A drone's landing leg is a 20 mm laminate tube with a 1 mm wall that leans 22.5° outward, and this fitting joins it to the underside of the body's bottom plate. From the point where the tube's axis meets the plate, M4 screws come down through the 4 mm plate at 19 mm inboard and at 6 mm outboard, 14.5 mm to either side, reaching 6 mm below it; the shell's floor, 7.4 to 9 mm below the plate, is open from 27 mm inboard to 30 mm outboard and 44 mm wide, narrowing to 17 mm at the inboard end. A hard landing pushes up with 96 N at a skid 144 mm further out, so 13.8 N m at the plate; legs must be replaceable, and 1,600 fittings are needed a year.

Landing tips the fitting about its outboard edge and pulls on the single inboard screw. Edge and screw are about 32 mm apart, and the edge lies 13 mm outboard of the tube's axis, so that screw takes 96 x (144 - 13) / 32 = 390 N, which an M4 thread in 6061 holds easily. The foot is therefore wide outboard and runs inboard as a narrow tongue, which also follows the shell's opening.

It is milled from solid, with the foot's face cut 22.5° off square to the bore, so the plate stays flat and its screws upright. The tube enters 45 mm deep and stops on a shoulder, where the bore narrows from 20.05 to 18 mm. That depth spreads the bending moment over the thin laminate.

A leg must come off, so the tube is clamped and not bonded. A 1 mm slit runs up one side, and two M3 screws in a rib close it near the mouth. A 40 mm saw cuts the slit and leaves its curved run-out, so the upper part of the barrel stays a closed ring.

CAD program (CadQuery, mm):

```python
"""Strut socket. z runs down the strut from the bottom plate, x inboard."""

import math
import cadquery as cq

M3, M4 = 3, 4
M3_CLEAR = 3.4
SPOT_FACE = 6
EDGE = 0.5  # lead-in chamfer
LEAN = 22.5
LEG_D = 20
CLAMP_PLAY = 0.05
SLIT = 1
FITTING_D = 24
SOCKET_L, SOCKET_STOP, SOCKET_HOLE, SOCKET_FOOT, SOCKET_RIB, PINCH_Y, PINCH_Z = 68, 23, 18, 12, (13, 18), 14.2, (50, 62)
SAW_D, SAW_AT = 40, (29, 50)  # the slitting saw's run-out
FOOT_SCREWS, FOOT_TAP = [(19, 0), (-6, 14.5), (-6, -14.5)], 9.2  # inboard, sideways
FOOT = [(26, 5), (12, 6.5), (7.5, 19.5), (-12.2, 19.5)]  # half of the socket's foot


def upright_section(points):
    """Half section of a turned piece along z, from (z, diameter) pairs."""
    return cq.Workplane("XZ").polyline([(d / 2, z) for z, d in points]).close()


def socket_base():
    """The strut socket's seat on the bottom plate; its z points into the socket."""
    lean = math.radians(LEAN)
    return cq.Plane(origin=(0, 0, 0), xDir=(math.cos(lean), 0, -math.sin(lean)), normal=(math.sin(lean), 0, math.cos(lean)))


foot = (
    cq.Workplane("XY")
    .workplane(offset=SOCKET_FOOT)
    .polyline(FOOT + [(x, -y) for x, y in reversed(FOOT)])
    .close()
    .extrude(-2 * SOCKET_FOOT - 2)
)
foot = foot.edges("|Z").filter(lambda e: abs(e.Center().x - FOOT[1][0]) < 0.01).fillet(6.5)
foot = (
    foot.edges("|Z")
    .filter(lambda e: any(abs(e.Center().x - x) < 0.01 for x, y in FOOT[:1] + FOOT[2:]))
    .fillet(4)
)
foot = foot.cut(cq.Workplane(socket_base()).rect(100, 100).extrude(-50))

barrel_l = SOCKET_L - SOCKET_FOOT
rib = (
    cq.Workplane("XY", origin=(0, 0, SOCKET_FOOT))
    .center(0, SOCKET_RIB[1] / 2)
    .rect(*SOCKET_RIB)
    .extrude(barrel_l)
)
barrel = (
    cq.Workplane("XY", origin=(0, 0, SOCKET_FOOT))
    .circle(FITTING_D / 2)
    .extrude(barrel_l)
    .union(rib)
)
barrel = (
    barrel.edges("|Z")
    .filter(lambda e: abs(abs(e.Center().x) - SOCKET_RIB[0] / 2) < 0.01 and e.Center().y < FITTING_D / 2)
    .fillet(6.5)
)

bore = LEG_D + CLAMP_PLAY
bore_cut = upright_section([
    (-SOCKET_FOOT, 0),
    (-SOCKET_FOOT, SOCKET_HOLE),
    (SOCKET_STOP, SOCKET_HOLE),
    (SOCKET_STOP, bore),
    (SOCKET_L - EDGE, bore),
    (SOCKET_L, bore + 2 * EDGE),
    (SOCKET_L, 0),
]).revolve(360, (0, 0, 0), (0, 1, 0))

slit = (
    cq.Workplane("YZ")
    .center(SAW_AT[0], SOCKET_L)
    .slot2D(2 * (SOCKET_L - SAW_AT[1]) + SAW_D, SAW_D, 90)
    .extrude(SLIT / 2, both=True)
)

pinch = [(PINCH_Y, z) for z in PINCH_Z]
threads = cq.Workplane("YZ").pushPoints(pinch).circle(M3 / 2).extrude(FITTING_D)
clearance = cq.Workplane("YZ").pushPoints(pinch).circle(M3_CLEAR / 2).extrude(-FITTING_D)
spot_faces = (
    cq.Workplane("YZ")
    .workplane(offset=-SOCKET_RIB[0] / 2)
    .pushPoints(pinch)
    .circle(SPOT_FACE / 2)
    .extrude(-FITTING_D)
)
foot_taps = cq.Workplane(socket_base()).pushPoints(FOOT_SCREWS).circle(M4 / 2).extrude(FOOT_TAP)

result = (
    foot.union(barrel)
    .cut(bore_cut)
    .cut(slit)
    .cut(threads)
    .cut(clearance)
    .cut(spot_faces)
    .cut(foot_taps)
)
```
